- Closes a 63.5 mm port in a vacuum valve.
- Datum: port axis and seat face, valve shut; x points toward the drive.
- O-ring 65 × 3.55 mm on a 69 mm circle, squeezed 20 to 28% by 590 N. It must not pull out when it peels off the seat. Links stop the gate 0.1 mm off the seat.
- Four 4 × 10 mm dowels at x = ±18, 7.6 mm from the seat, carry links 4 mm thick centred 28 mm either side. Load 975 N in all.
- To open, the gate draws back 2.1 mm, until it meets a stop 12.9 mm from the seat. Carriage rails come to 6.2 mm from the seat.
- A bar with a 4.2 mm notch at x = −23 positions the gate along x; the notch's floor is 13.1 mm from the seat.
- Case walls: 40 mm from the axis at the end, 42 mm at the sides.
- No trapped gas. 300 a year.

The rails leave 4.0 mm for the disc once it has drawn back, so I make it 3.5 mm thick and 77 mm across, in 304, turned and then milled.

The groove is a dovetail, 3.1 mm at the mouth and 2.55 mm deep, cut with a stock quarter-inch cutter. It keeps the ring in and squeezes it (3.55 − 2.65)/3.55 = 25%. Only 0.95 mm remains beneath. The ring's 2.7 N/mm on a 3.2 mm arm puts about 57 MPa there. A slot through the outer flank and a 1 mm hole at the inner one vent the groove.

Two ribs stiffen the disc and hold the dowels, just inside the links. Ribs and lug are 10.7 mm high, so the ribs land on the stop while the lug still clears its notch. The lug is 4 mm thick, with 0.1 mm of play each side. The dowel holes are blind, each with a 2 mm vent.

CAD program (CadQuery, mm):

```python
"""Gate. Heights count from its sealing face, which lies 0.1 mm off the seat when shut; z points away from the seat."""

from math import radians, tan
import cadquery as cq

SIDES = (1, -1)
CORNERS = [(a, b) for a in SIDES for b in SIDES]
EDGE, BREAK, JIG_POINT = 0.5, 0.2, 118
FLOAT = 0.1
LINK_T = 4
PIN_D = 4
FORK_W = LINK_T + 2 * FLOAT
GATE_D = 77
GATE_T = 3.5
GATE_H = 10.7
GATE_PIN_H = 7.5
GATE_SEAL_D = 69
GATE_GROOVE_W = 3.1
GATE_GROOVE_DEPTH = 2.55
DOVETAIL_W, DOVETAIL_ANGLE = 6.35, 55  # a stock quarter-inch cutter
GROOVE_VENT_R, GROOVE_VENT_D, GROOVE_VENT_DEPTH = 31.9, 1, 2.2
SWING_X = 18
SWING_Z = 28
RIB_L, RIB_W, RIB_R, RIB_OUT = 44, 8, 1, SWING_Z - FORK_W / 2
LUG_X, LUG_L, LUG_W = -23, 4, 10
DOWEL_HOLE = PIN_D - 0.01
SHORT_DOWEL = 10
DOWEL_VENT = 2
DOWEL_DEPTH = SHORT_DOWEL - LINK_T + EDGE  # a gate's dowel is shut in between its hole's floor and the carriage's rail


def dovetail(radius):
    """The section of the groove that keeps the O-ring when it peels off the seat."""
    lip = (DOVETAIL_W - GATE_GROOVE_W) / 2 * tan(radians(DOVETAIL_ANGLE))
    flank = [(GATE_GROOVE_W / 2 + BREAK, 0), (GATE_GROOVE_W / 2, BREAK), (GATE_GROOVE_W / 2, GATE_GROOVE_DEPTH - lip), (DOVETAIL_W / 2, GATE_GROOVE_DEPTH)]
    return [(radius + s * r, h) for s in SIDES for r, h in flank[::s]]


def dowel_hole(a, b):
    """A dowel's blind hole in from a rib's outer face, with the drill's point and a vent through the rib."""
    point = (DOWEL_HOLE - DOWEL_VENT) / 2 / tan(radians(JIG_POINT / 2))
    half = [
        (0, 0),
        (DOWEL_HOLE / 2, 0),
        (DOWEL_HOLE / 2, DOWEL_DEPTH),
        (DOWEL_VENT / 2, DOWEL_DEPTH + point),
        (DOWEL_VENT / 2, RIB_W),
        (0, RIB_W),
    ]
    return (
        cq.Workplane("XY", origin=(a * SWING_X, b * RIB_OUT, GATE_PIN_H))
        .polyline([(r, -b * depth) for r, depth in half])
        .close()
        .revolve(360, (0, 0, 0), (0, 1, 0))
    )


groove = cq.Workplane("XZ").polyline(dovetail(GATE_SEAL_D / 2)).close().revolve(360, (0, 0, 0), (0, 1, 0))
outer_vent = cq.Workplane("YZ", origin=(GATE_SEAL_D / 2, 0, 0)).polyline(dovetail(0)).close().extrude(DOVETAIL_W)  # vents the outer flank
inner_vent = cq.Workplane("XY", origin=(-GROOVE_VENT_R, 0, 0)).circle(GROOVE_VENT_D / 2).extrude(GROOVE_VENT_DEPTH)  # vents the inner flank

ribs = (
    cq.Workplane("XY", origin=(0, 0, GATE_T))
    .rarray(1, 2 * RIB_OUT - RIB_W, 1, 2)
    .rect(RIB_L, RIB_W)
    .moveTo(LUG_X, 0)
    .rect(LUG_L, LUG_W)
    .extrude(GATE_H - GATE_T)
    .edges("|Z")
    .fillet(RIB_R)
)

gate = (
    cq.Workplane("XY")
    .circle(GATE_D / 2)
    .extrude(GATE_T)
    .cut(groove)
    .cut(outer_vent)
    .cut(inner_vent)
    .union(ribs)
)
for a, b in CORNERS:
    gate = gate.cut(dowel_hole(a, b))

result = gate
```
